- Turns at 3,500 rpm and bends a thin ball bearing oval, which drives the flexible gear of a strain-wave reducer.
- Bearing: bore 33 mm, 4.5 mm wide. It must be pushed out by 0.2 mm on one axis and drawn in by 0.2 mm on the other. Its front face is the datum.
- Hub behind: 16.994 mm spigot through the middle; its flange face lies 4.6 mm behind the datum, is wide enough for screws and also stops the bearing.
- Ahead: a fixed ring's opening of 45.4 mm diameter, whose mounting face is 2.2 mm ahead of the datum. Nothing may pass that face.
- Torque 1.36 N m at most.
- The unit must be able to be pulled out forwards, and grease has to pass through.
- Lift errors go straight into gear backlash, so the oval must run true to the bore.
- Quantity: 6,000 a year.

Accuracy of the oval decides this part. It is turned from tempered 42CrMo4 bar, so no later hardening can distort it. Oval and bore are finished in one set-up, held by a collar that then comes off.

The oval is 33.41 x 32.61 mm: the bearing's 33 mm bore with a light press of 0.01 mm, plus and minus the 0.2 mm lift on each side. A 0.5 mm chamfer at the rear leads the round bearing ring onto it.

A lip of 34 mm diameter and 0.4 mm thickness stops the bearing at the front. The oval behind it is 4.6 mm long, so the bearing keeps 0.1 mm of play against the hub.

Four M3 countersunk screws on a 24.5 mm circle clamp the hub with their heads flush. Two plain 5.3 mm holes go right through for a puller's hooks and the grease.

CAD program (CadQuery, mm):

```python
"""Cam. The origin is at the centre of the lip's front face, 0.4 mm ahead of the bearing's front face; z points forward."""

from math import cos, radians, sin
import cadquery as cq

EDGE, SMALL_EDGE = 0.3, 0.15
PRESS = 0.01
WAVE = 0.2  # radial deflection over the balls: outward along x, inward along y
BEARING_BORE = 33
LIP_D, LIP_T = 34, 0.4
CAM_T, CAM_LEAD_IN = 5, 0.5
CAM_MAJOR, CAM_MINOR = (BEARING_BORE + PRESS) / 2 + WAVE, (BEARING_BORE + PRESS) / 2 - WAVE
HUB_D = 17
HUB_SCREW_CIRCLE, HUB_SCREWS, HUB_SCREW_ANGLE = 24.5, 4, 45
HUB_SCREW_M, HUB_HEAD_D, HUB_HEAD_H, COUNTERSINK_D = 3, 5.5, 1.65, 6  # ISO 7046
HUB_SCREW_HOLE = 3.2
HEAD_RIM = HUB_HEAD_H - (HUB_HEAD_D - HUB_SCREW_M) / 2
COUNTERSINK_SUNK = HEAD_RIM - (COUNTERSINK_D - HUB_HEAD_D) / 2  # sets the head flush
PULLER_CIRCLE, PULLER_HOLE, PULLER_ANGLES = 23.5, 5.3, (90, 270)  # a puller's hooks and the grease pass through cam and hub


def polar(r, angle):
    return r * cos(radians(angle)), r * sin(radians(angle))


def spread(count, start=0):
    return [start + 360 * k / count for k in range(count)]


def on_circle(d, angles):
    return [polar(d / 2, a) for a in angles]


HUB_SCREW_PLACES = on_circle(HUB_SCREW_CIRCLE, spread(HUB_SCREWS, HUB_SCREW_ANGLE))
PULLER_PLACES = on_circle(PULLER_CIRCLE, PULLER_ANGLES)


lip = cq.Workplane("XY").circle(LIP_D / 2).extrude(-LIP_T)

cam = (
    cq.Workplane("XY", origin=(0, 0, -CAM_T))
    .ellipse(CAM_MAJOR, CAM_MINOR)
    .extrude(CAM_T - LIP_T)
    .faces("<Z").edges().chamfer(CAM_LEAD_IN)
    .union(lip)
    .faces(">Z").workplane(origin=(0, 0, 0))
    .hole(HUB_D)
)
cam = cam.faces(">Z").edges().chamfer(SMALL_EDGE)
cam = cam.faces("<Z").edges("%CIRCLE").chamfer(EDGE)

cam = (
    cam.faces(">Z").workplane(origin=(0, 0, 0))
    .pushPoints(HUB_SCREW_PLACES)
    .circle(COUNTERSINK_D / 2)
    .cutBlind(-COUNTERSINK_SUNK)
    .faces(">Z").workplane(offset=-COUNTERSINK_SUNK, origin=(0, 0, 0))
    .pushPoints(HUB_SCREW_PLACES)
    .cskHole(HUB_SCREW_HOLE, COUNTERSINK_D, 90)
    .faces(">Z").workplane(origin=(0, 0, 0))
    .pushPoints(PULLER_PLACES)
    .hole(PULLER_HOLE)
)

result = cam
```
